A large thin wheel in a toy's clockwork has to spin the regulator shaft 8.4 times as fast. Needed: the small gear on that shaft, 100,000 a year.

- Wheel: 84 teeth, module 0.5, 20° pressure angle, profile shift −0.4, teeth thinned by 0.12 mm for backlash. It is steel, 0.4 mm thick.
- Centre distance 23.5 mm.
- Shaft: knurled seat, 1.5 mm across and 2 mm long, ending on a 2 mm shoulder. The gear is fitted from the free end and must not slip at 7 N mm.
- The wheel runs from 0.85 to 1.25 mm below the shoulder. Shaft and wheel may each shift 0.25 mm along their axes.
- Tooth force up to 2.7 N, light oil.

The ratio gives ten teeth. With so few, a standard 20° tooth would be cut away at its root, so the gear is shifted out by 0.4. That leaves almost no undercut and, against the wheel's −0.4, keeps the standard centre distance. The tips come to 6.4 mm and the roots to 4.15 mm.

It is C260 brass, which heads well and runs well against the steel wheel. A headed slug is pierced, then the teeth are hobbed on the bore so that they run true to it. C260 cuts gummily, at about 30 on the scale that gives free-cutting brass 100, so the hob must be kept sharp and the teeth deburred.

The bore is 1.45 mm, 0.05 mm under the knurled seat, with 1.35 mm of brass between it and the tooth roots to take the press fit. At 2 mm long the gear fills the seat and leaves at least 0.75 mm beyond each face of the wheel, more than both end plays together.

CAD program (CadQuery, mm):

```python
"""Pinion, at its height in the toy: z = 0 is the ground, and the gear's top face, at z = 22.85, meets the shaft's shoulder."""

from math import acos, cos, degrees, radians, sin, tan
import cadquery as cq

TOOTH_T = 0.6
TOOTH_Z = 16.6  # underside of a plate that turns with the wheel, below it
BARREL_Z = TOOTH_Z + TOOTH_T
BARREL_H = 4.4
WHEEL_Z = BARREL_Z + BARREL_H
BRIDGE_Z = WHEEL_Z + 1.5
MODULE = 0.5
PRESSURE_ANGLE = 20
SHIFT = 0.4
PINION_TEETH, PINION_L, PINION_SEAT_D, PINION_GRIP = 10, 2.0, 1.5, 0.05
REGULATOR_PLAY = 0.25


def gear_outline(plane, teeth, shift, backlash):
    """Involute teeth; the middle of the first lies on +x."""
    pitch = MODULE * teeth / 2
    base, tip, root = pitch * cos(radians(PRESSURE_ANGLE)), pitch + MODULE * (1 + shift), pitch - MODULE * (1.25 - shift)
    thickness = MODULE * (radians(90) + 2 * shift * tan(radians(PRESSURE_ANGLE))) - backlash
    middle = (root + tip) / 2

    def involute(r):
        return tan(acos(min(1, base / r))) - acos(min(1, base / r))

    def spot(r, side, k):
        angle = radians(k * 360 / teeth + side * degrees(thickness / (2 * pitch) + involute(pitch) - involute(r)))
        return r * cos(angle), r * sin(angle)

    outline = plane.moveTo(*spot(root, -1, 0))
    for k in range(teeth):
        outline = (
            outline.threePointArc(spot(middle, -1, k), spot(tip, -1, k))
            .lineTo(*spot(tip, 1, k))
            .threePointArc(spot(middle, 1, k), spot(root, 1, k))
            .lineTo(*spot(root, -1, k + 1))
        )
    return outline.close()


PINION_Z = BRIDGE_Z - REGULATOR_PLAY - PINION_L

result = (
    gear_outline(cq.Workplane("XY", origin=(0, 0, PINION_Z)), PINION_TEETH, SHIFT, 0)
    .extrude(PINION_L)
    .faces(">Z")
    .workplane(origin=(0, 0, PINION_Z))
    .hole(PINION_SEAT_D - PINION_GRIP)
)
```
